- Houses and cools the driver board of one drone motor, on top of the arm and in the propeller's wash.
- Datum: the floor plate's top face, under the rotor's axis; x along the arm, negative inward.
- Board: x -190 to -80, 38 mm wide. Its heat spreader, x -186 to -118 and 34 wide, has its top at height 19. Parts hang down to height 2. The board is potted in.
- Floor plate: 50 mm wide, M3 clearance holes at x -200 and -69, y ±19.
- Two straps, 50 mm apart inside, hold the case by M3 screws at x -179 and -131, height 5.5.
- Three 5.2 mm wires leave side by side toward the motor, at height 6.
- The motor sweeps a 60.5 mm radius; blades pass 45 mm up.
- Heat: about 100 W, estimated. Spray and dust.
- 960 a year.

Heat decides this one: the roof has to touch the heat spreader and carry fins in the same piece of metal. I mill it from 6061 bar, fins first and then the cavity from below, and anodise it.

The cavity is 121 x 44 mm, and its roof lies at 19 mm, level with the spreader. Above that 4 mm of solid roof spreads the heat to the fin roots. Thirteen grooves, 3 mm wide and 8 mm deep, leave fins 2.5 mm thick across the arm.

The side walls are 3 mm thick, which gives the strap screws six turns of M3 thread. The ends are 11 mm thick and take the floor's screws in blind holes, so these do not open into the cavity. An 18 x 11 mm outlet faces the motor for the three wires. The case is 143 mm long and stops 2.5 mm short of the spinning ring. It is 31 mm high at the fins and steps down toward the motor.

CAD program (CadQuery, mm):

```python
"""Controller case. The floor plate's top face, the brief's height 0, is at z = 27."""

import cadquery as cq

SCREW = 3
PITCH = 0.5
TAP_DRILL = 2.5
POINT = 0.3  # height of a drill's point, in diameters

ESC_FROM = -206
ESC_TO = -63
ESC_W = 50
ESC_Z = 27
ESC_TOP = 58
ESC_WALL = 3
ESC_ROOF = 46
ESC_STEPS = [(-126, 56), (-96, 50)]  # from this x on, the case's top is at this z
FINS, FIN_PITCH, FIN_GAP, FIN_ROOT, FIN_FIRST = 13, 5.5, 3, 50, -201
ESC_RIBS_X, ESC_RIB_DEPTH, ESC_OUTLET_W, ESC_OUTLET_Z = (-88, -76), 1.5, 18, 38
ESC_SCREWS = [(x, s * 19) for x in (ESC_FROM + 6, ESC_TO - 6) for s in (1, -1)]
ESC_SCREW_DEPTH = 7.5
STRAP_SCREWS_X = (-179, -131)
STRAP_SCREW_Z = 32.5


def block(x0, x1, y0, y1, z0, z1):
    return cq.Workplane("XY", origin=(x0, y0, z0)).box(x1 - x0, y1 - y0, z1 - z0, centered=False)


def tapped_hole(size, depth):
    """A blind thread is drilled three and a half pitches deeper than it is tapped."""
    drilled = depth + 3.5 * PITCH
    return (
        cq.Workplane("XZ")
        .polyline([
            (0, 0),
            (size / 2, 0),
            (size / 2, depth),
            (TAP_DRILL / 2, depth),
            (TAP_DRILL / 2, drilled),
            (0, drilled + POINT * TAP_DRILL),
        ])
        .close()
        .revolve(360, (0, 0), (0, 1))
    )


case = block(ESC_FROM, ESC_TO, -ESC_W / 2, ESC_W / 2, ESC_Z, ESC_TOP).edges("|Z").fillet(3)
for x, z in ESC_STEPS:
    case = case.cut(block(x, ESC_TO, -ESC_W, ESC_W, z, ESC_TOP))

fin_gaps = (
    cq.Workplane("XY", origin=(0, 0, FIN_ROOT))
    .pushPoints([(FIN_FIRST + k * FIN_PITCH, 0) for k in range(FINS)])
    .rect(FIN_GAP, ESC_W)
    .extrude(ESC_TOP - FIN_ROOT)
)
rib_gaps = (
    cq.Workplane("XY", origin=(0, 0, ESC_STEPS[-1][1] - ESC_RIB_DEPTH))
    .pushPoints([(x, 0) for x in ESC_RIBS_X])
    .rect(FIN_GAP, ESC_W)
    .extrude(2)
)
case = case.cut(fin_gaps).cut(rib_gaps)

cavity = (
    block(ESC_FROM + 11, ESC_TO - 11, -ESC_W / 2 + ESC_WALL, ESC_W / 2 - ESC_WALL, ESC_Z, ESC_ROOF)
    .edges("|Z")
    .fillet(5)
)
outlet = block(ESC_TO - 12, ESC_TO, -ESC_OUTLET_W / 2, ESC_OUTLET_W / 2, ESC_Z, ESC_OUTLET_Z)
case = case.cut(cavity).cut(outlet)

screw_hole = tapped_hole(SCREW, ESC_SCREW_DEPTH)
for x, y in ESC_SCREWS:
    case = case.cut(screw_hole.translate((x, y, ESC_Z)))

strap_holes = (
    cq.Workplane("XZ")
    .pushPoints([(x, STRAP_SCREW_Z) for x in STRAP_SCREWS_X])
    .circle(SCREW / 2)
    .extrude(ESC_W / 2, both=True)
)
case = case.cut(strap_holes)

result = case
```
